- Stops a shut bonnet from swaying sideways on its hinges as the vehicle drives over rough ground.
- The bonnet is 2 mm aluminium sheet. Its side edge is flush with the outer face of the fixed side panel, whose top edge lies directly below it.
- This part sits on the bonnet's top face at that edge. It must not touch the panel while the bonnet swings up.
- Room: 15 outside the panel; no screw heads nearby.
- Load: about 50 N sideways on one side.
- Hands pass here when the bonnet is opened.
- Rain and mud. One per side makes 60 a year.

A hook over the panel's outside does the job, so the clip is a plain angle of 2 mm 5052-H32, the same kind of metal as the bonnet it is welded to.

One leg lies 24 mm inward on the bonnet and gives length for the weld. The other drops outside the panel to 22 mm below the bonnet's underside. Its inner face stands 2 mm off the panel. That lets the bonnet close without rubbing and limits the sway. The clip sticks out only 4 mm.

It is 34 mm wide. With 50 N at the very tip, 25 mm below the middle of the upper leg's sheet, the bend sees 1.25 N m over 22.7 mm³, or 55 MPa.

The blank has no holes and one bend, and it is symmetrical, so it fits both sides. Tumbling rounds the edges that hands may touch. But it would leave square lower corners on the hanging leg pointed enough to scratch a hand that lifts the bonnet, so both have a 5 mm radius, cut in the blank.

The model, in build123d:

```python
"""Bonnet clip. Reaches down over the side panel and keeps the shut bonnet from swaying."""

from build123d import *

SKIN = 2
CLIP_W = 34
CLIP_LEG = 24
CLIP_R = 5  # the hanging leg's lower corners, where hands pass


def flat(plane, points):
    """Points in the plane's own x and y; those given in space are dropped onto it."""
    return [p if len(tuple(p)) == 2 else tuple(plane.to_local_coords(Vector(p)))[:2] for p in points]


def plate(plane, outline, t, holes=(), windows=()):
    """A flat of sheet on the plane. holes: (diameter, centres); windows: outlines."""
    with BuildSketch(plane) as blank:
        Polygon(*flat(plane, outline), align=None)
        for d, centres in holes:
            with Locations(*flat(plane, centres)):
                Circle(d / 2, mode=Mode.SUBTRACT)
        for window in windows:
            with BuildSketch(mode=Mode.SUBTRACT) as opening:
                Polygon(*flat(plane, window), align=None)
                fillet(opening.vertices(), 1)
    extrude(blank.sketch, t, dir=plane.z_dir)


def fold(plane, a, b, angle, t):
    """A bend of inner radius t along the edge a-b, which has the sheet on its right; a positive angle folds up. Gives the flange's plane: x along the edge, y outward."""
    start, end = (plane.from_local_coords(p) for p in (a, b))
    edge, lift = Plane(start, end - start, plane.z_dir), 2 * t if angle > 0 else -t
    section = Face(Wire.make_polygon([start, end, end + edge.z_dir * t, start + edge.z_dir * t]))
    revolve(section, Axis(start + edge.z_dir * lift, edge.x_dir * (1 if angle > 0 else -1)), abs(angle))
    return Plane(edge.location * Pos(0, 0, lift) * Rot(angle, 0, 0) * Pos(0, 0, -lift))


def flange(plane, a, b, angle, t, length, holes=(), windows=(), ears=0):
    """A bend and its flat, which may overhang the bend's ends by ears."""
    leg, width = fold(plane, a, b, angle, t), (Vector(b) - Vector(a)).length
    plate(leg, rectangle(-ears, 0, width + ears, length), t, holes, windows)
    return leg


def rectangle(x0, y0, x1, y1):
    return [(x0, y0), (x1, y0), (x1, y1), (x0, y1)]


with BuildPart() as clip:
    plate(Plane.XY, rectangle(-CLIP_W / 2, 0, CLIP_W / 2, CLIP_LEG), SKIN)
    flange(Plane.XY, (CLIP_W / 2, 0), (-CLIP_W / 2, 0), -90, SKIN, CLIP_LEG - SKIN)
    fillet(clip.edges().filter_by(Axis.Y).group_by(Axis.Z)[0], CLIP_R)

result = clip.part
```
